- Job: correct -2.5 dioptres in the left eye, held by its edge in a split steel rim that a screw closes round it.
- Datum: centre of the lens opening, on a 130 mm sphere.
- Rim groove: 120°, 0.5 mm deep, about 131 mm round at the bottom when shut. The bottom's outermost points are 24.95 mm outward at 3.2 up, 24.95 toward the nose at 4.2 up, and 16.2 up and down at 1.0 toward the nose.
- The pupil lies 2.7 mm toward the nose from the datum.
- Groove and lens girths together scatter by ±0.11 mm.
- No rattle wanted from -10 to 40 °C; the rim grows 16 millionths a degree.
- The pair of spectacles has a 20 g limit, so weight counts.
- 20,000 a year, plus as many right lenses, which should share the tooling. Other powers will follow.

Polycarbonate weighs about half as much as glass and has an index of 1.586. Front and back radii of 130.8 and 84 mm then give -2.5 dioptres, with 1.4 mm at the centre.

The blank is injection moulded, 56 x 40 mm, hard-coated and then edged. Its optical axis sits 2.7 mm off centre, so the same blank turned half round serves the right eye. The gate scar goes with the edging stock, and another power needs only a new back insert.

The edge is one 120° ridge. I make it 0.31 mm longer than the groove, because anything under the 0.11 mm scatter could leave a lens loose from the start, and cooling takes more. Polycarbonate shrinks about 49 millionths a degree more than the rim, or 0.0064 mm round the edge. With 0.15 mm, a nominal lens would stay gripped from 20 °C down to -3 °C, and not to the -10 °C asked. A lens at the short end of the scatter would be only 0.04 mm longer than the groove and come loose at about 14 °C. A loose lens has slight play but stays in the groove. The 0.31 mm is 0.11 for the scatter and 30 x 0.0064 = 0.19 for the cooling, rounded up. The shortest lens is then 0.20 mm over at 20 °C and stays gripped down to -11 °C. The longest is 0.42 mm over, and the rim's screw has still to be tried on one.

The part in CadQuery (millimetres):

```python
"""Left lens."""

import math
import cadquery as cq

LENS_PITCH = 68.4
BASE_R = 130  # base curve of 4.5 dioptres
TEMPORAL, TOP, NASAL, BOTTOM = (25.7, 3.2), (-1, 16.8), (-25.7, 4.2), (-1, -16.8)  # outermost points of the oval
RIM_W = 2.0
RIM_H = 1.0
GROOVE, BEVEL = 0.5, 120  # V groove for the standard edger's bevel; it is milled, where eyewire is rolled with it
RIM_LEAN = 9  # against the base curve, so that the groove lies square to the lens's axis as the bevel does
SPLIT_AT = 3.4
LENS_T, LENS_AHEAD, LENS_BACK_R = 1.4, 0.8, 84  # -2.5 dioptres; the mould takes another back insert for each power
BLANK_W, BLANK_H = 56, 40
PUPILS = 63  # between the optical centres
LENS_GIRTH = 0.31  # the bevel is this much longer than the groove: the last of the lock's travel
LENS_PINCH = LENS_GIRTH / (2 * math.pi)


def on_sphere(point):
    """A point of the flat oval on the base curve. This projection keeps arcs round and tangent."""
    k = 1 / (1 + (point.Length / (2 * BASE_R)) ** 2)
    return cq.Vector(k * point.x, k * point.y, 2 * BASE_R * (k - 1))


def quarter(side, crown):
    """A quarter ellipse from a side point of the oval to its top or bottom, as three tangent arcs."""
    centre = cq.Vector(crown[0], side[1])
    to_side, to_crown = cq.Vector(side) - centre, cq.Vector(crown) - centre
    w, h = to_side.Length, to_crown.Length
    radii = (h * h / w, (w + h) / 2, w * w / h)
    first, last = centre + to_side * (1 - radii[0] / w), centre + to_crown * (1 - radii[2] / h)
    a, b, span = radii[1] - radii[0], radii[2] - radii[1], last - first
    swing = math.acos((a * a + span.Length**2 - b * b) / (2 * a * span.Length))
    ahead = span.normalized()
    across = cq.Vector(-ahead.y, ahead.x)
    middle = min(
        (first + (ahead * math.cos(turn) + across * math.sin(turn)) * a for turn in (swing, -swing)),
        key=lambda p: (p - centre).Length,
    )
    ends = [
        cq.Vector(side),
        middle + (first - middle) * (radii[1] / a),
        last + (middle - last) * (radii[2] / b),
        cq.Vector(crown),
    ]
    return [
        [on_sphere(p) for p in (start, c + ((start + end) * 0.5 - c).normalized() * r, end)]
        for start, end, c, r in zip(ends, ends[1:], (first, middle, last), radii)
    ]


def oval():
    """The middle of the rim's outer face, from the split downward and round."""
    arcs = []
    for side, crown, step in ((TEMPORAL, BOTTOM, 1), (NASAL, BOTTOM, -1), (NASAL, TOP, 1), (TEMPORAL, TOP, -1)):
        arcs += [cq.Edge.makeThreePointArc(*points[::step]) for points in quarter(side, crown)[::step]]
    split_at = SPLIT_AT / arcs[0].Length()
    before, after = (
        cq.Edge.makeThreePointArc(*[arcs[0].positionAt(d) for d in (start, (start + end) / 2, end)])
        for start, end in ((0, split_at), (split_at, 1))
    )
    return cq.Wire.assembleEdges([after, *arcs[1:], before])


def seat(along):
    """A section plane of the rim at its outer face, so far round from the split: x outward, y forward."""
    point, run = OVAL.positionAt(along / OVAL.Length()), OVAL.tangentAt(along / OVAL.Length())
    outward = (point - cq.Vector(0, 0, -BASE_R)).cross(run)
    return cq.Workplane(cq.Plane(point, outward, run)).transformed(rotate=(0, 0, RIM_LEAN))


OVAL = oval()


def lens_blank():
    """A meniscus whose optical axis is set toward the nose."""

    def surface(x, crown, r):
        return (x, crown - r + math.sqrt(r * r - x * x))

    front = (LENS_AHEAD, BASE_R + LENS_AHEAD)
    back = (LENS_AHEAD - LENS_T, LENS_BACK_R)
    return (
        cq.Workplane("XZ")
        .moveTo(*surface(0, *front))
        .threePointArc(surface(BLANK_H / 2, *front), surface(BLANK_H, *front))
        .lineTo(*surface(BLANK_H, *back))
        .threePointArc(surface(BLANK_H / 2, *back), surface(0, *back))
        .close()
        .revolve(360, (0, 0), (0, 1))
        .rotate((0, 0, -BASE_R), (0, 1, -BASE_R), -math.degrees((LENS_PITCH - PUPILS) / 2 / BASE_R))
        .intersect(cq.Workplane("XY").ellipse(BLANK_W / 2, BLANK_H / 2).extrude(BLANK_H, both=True))
    )


apex, reach = GROOVE - RIM_H + LENS_PINCH, 3.5 * RIM_W
flank = apex - reach / math.tan(math.radians(BEVEL / 2))
bevel = (
    seat(0)
    .polyline([(apex, 0), (flank, -reach), (TOP[1], -reach), (TOP[1], reach), (flank, reach)])
    .close()
    .sweep(OVAL, transition="transformed", clean=False)
)
lens = lens_blank().cut(bevel)

result = lens
```
